A hollow piston rod has to be fixed to the flange of a ball nut, and this part is the link between them. Measured from the plane on which the rod stands, the nut's flange lies 10 mm below, inside an 81 mm recess, with six M8 screws coming up through it on a 65 mm circle (at 0, 45, 135, 180, 225 and 315°; at 90 and 270° the nut's flange is cut to flats 62 mm apart) and reaching 9.5 mm further; above, the 50 mm rod offers a 43 mm plain bore 11 mm deep and then an M42 × 1.5 thread up to 35 mm. The 32 mm screw passes through the middle, the rod pulls and pushes with 20 kN, at the upper end of travel a buffer ring of 56 to 78 mm presses down on the part with up to 59 kN, and 120 are needed a year.

A flange and a threaded neck in one piece pass the force from nut to rod. It is turned and threaded from C45 bar; six M8 threads only 10 mm long carry 20/6 = 3.3 kN each.

The flange is 80.95 mm across, so the recess centres it, and 10 mm thick. When the rod pushes, its end face stands on the flange, so the neck's thread works only in pull. The buffer lands on the same flange outside the rod, backed by the nut except beyond the nut's two flats, where up to 9.5 mm of the flange overhangs. About 6.6 of the 59 kN land on each overhang, 3.2 mm out on average, and bend a section 52 mm wide and 10 mm thick with about 25 MPa, which C45 bears easily.

The neck is 32 mm long: a 42.95 mm pilot for 10 mm, which centres the rod, a relief for the threading tool, then M42 × 1.5. The bore of 34 mm clears the screw by 1 mm all round.

The weakest section is the relief, 39.6 mm outside and 34 mm inside: 324 mm², so 20 kN give 62 MPa. The surface is blackened.

The part in OpenSCAD (millimetres):

```openscad
// Rod foot. The rod stands on z = 0.

$fn = 192;

EDGE = 0.5; // broken edges
LEAD_IN = 1; // chamfer of bores, spigots and threads
FIT = 0.05; // play of a spigot in its bore
// thread relief: width, and depth under the thread's major diameter
RELIEF_W = 4.15;
RELIEF_DEPTH = 1.2;
// the rod's foot stands on the ball nut's flange
ROD_FOOT_T = 10;
ROD_FOOT_BORE = 34;
// the rod screws over the foot's neck
NECK_L = 32;
ROD_THREAD = 42;
ROD_PILOT_D = 43;
ROD_PILOT_L = 10;
COLLAR_BORE = 81;
NUT_PCD = 65;
NUT_ANGLES = [0, 45, 135, 180, 225, 315];

eps = 0.01;

module half_section() {
    bore_r = ROD_FOOT_BORE / 2;
    collar_r = (COLLAR_BORE - FIT) / 2;
    pilot_r = (ROD_PILOT_D - FIT) / 2;
    thread_r = ROD_THREAD / 2;
    relief_r = thread_r - RELIEF_DEPTH;
    relief_top = ROD_PILOT_L + RELIEF_W;

    polygon([
        [bore_r, -ROD_FOOT_T + EDGE],
        [bore_r + EDGE, -ROD_FOOT_T],
        [collar_r - EDGE, -ROD_FOOT_T],
        [collar_r, -ROD_FOOT_T + EDGE],
        [collar_r, -EDGE],
        [collar_r - EDGE, 0],
        [pilot_r, 0],
        [pilot_r, ROD_PILOT_L],
        [relief_r, ROD_PILOT_L],
        [relief_r, relief_top],
        [thread_r, relief_top],
        [thread_r, NECK_L - LEAD_IN],
        [thread_r - LEAD_IN, NECK_L],
        [bore_r + EDGE, NECK_L],
        [bore_r, NECK_L - EDGE]
    ]);
}

module nut_holes() {
    for (a = NUT_ANGLES)
        rotate([0, 0, a])
            translate([NUT_PCD / 2, 0, -ROD_FOOT_T - eps])
                cylinder(d = 8, h = ROD_FOOT_T + 2 * eps);
}

difference() {
    rotate_extrude() half_section();
    nut_holes();
}
```
